On a wafer load port, pods from another process area must be kept from seating, by a removable obstacle under a pad in their base that is closed on those pods and open on the right ones. Taking the wafers' axis in the load plane as datum, it stands 70 mm to the right and 96 mm toward the operator, in an M5 thread that goes through a 12 mm thick aluminium cover whose top is the load plane; a seated pod's base lies 2 mm above that plane, and sensors report it as seated below 3 mm. A wrong pod of 10 kg may bear on it with its full 98 N, from above or from the side, in clean air; 400 are needed a year, and nothing may stand more than 25 mm above the plane.

A wrong pod has to be held clearly higher than the 3 mm at which the sensors take it as seated. The pin stands 10 mm above the load plane, so the closed pad rests 8 mm too high.

It is turned from 17-4PH stainless bar, bought aged. The hard case is a pod pushed against its tip. The weakest section is the 3.8 mm thread relief, whose lower end is 11.5 mm below the tip: 98 x 11.5 = 1,127 N mm, or about 209 MPa. Aged 17-4PH takes that with a wide margin, while a soft free-cutting stainless would be near its yield.

The relief is 1.5 mm long and lies under the thread's root, so the 6 mm head can seat flat on the cover. The M5 thread ends 8 mm down, inside the 12 mm of metal. The top edge is rounded to 1.5 mm to lead the right pods over it. A 2 mm cross hole at half height takes a rod for tightening, so the head needs no flats or slot.

The model, in build123d:

```python
"""Lockout pin. Stands under the pod's info pad and keeps pods of the other process area off the port.

The origin is on the pin's own axis in the load plane, 70 to the right of the wafers' axis and 96 toward the operator; z is up.
"""

from build123d import *

LEFT, RIGHT, FRONT, BACK, DOWN, UP = (Vector(v) for v in ((-1, 0, 0), (1, 0, 0), (0, -1, 0), (0, 1, 0), (0, 0, -1), (0, 0, 1)))
FROM_TOP = (Align.CENTER, Align.CENTER, Align.MAX)


def facing(point, normal, x_dir=None):
    """A place whose z axis points along the normal."""
    return Plane(origin=point, x_dir=x_dir, z_dir=normal).location


LOCKOUT_D = 5
LOCKOUT_H = 10
LOCKOUT_RELIEF = 1.5


def rounds(*steps, mode=Mode.ADD):
    """Cylinders on the z axis: (diameter, from, to)."""
    for diameter, start, end in steps:
        with Locations((0, 0, (start + end) / 2)):
            Cylinder(diameter / 2, abs(end - start), mode=mode)


def drill(places, diameter, depth):
    with Locations(*places):
        Cylinder(diameter / 2, depth, align=FROM_TOP, mode=Mode.SUBTRACT)


with BuildPart() as pin:
    rounds((LOCKOUT_D + 1, 0, LOCKOUT_H))
    fillet(pin.edges().group_by(Axis.Z)[-1], 1.5)
    rounds((LOCKOUT_D, -8, -LOCKOUT_RELIEF), (LOCKOUT_D - 1.2, -LOCKOUT_RELIEF, 0))
    chamfer(pin.edges().group_by(Axis.Z)[0], 0.5)
    drill([facing((LOCKOUT_D, 0, LOCKOUT_H / 2), RIGHT)], 2, 2 * LOCKOUT_D)  # a pin through it tightens it

result = pin.part
```
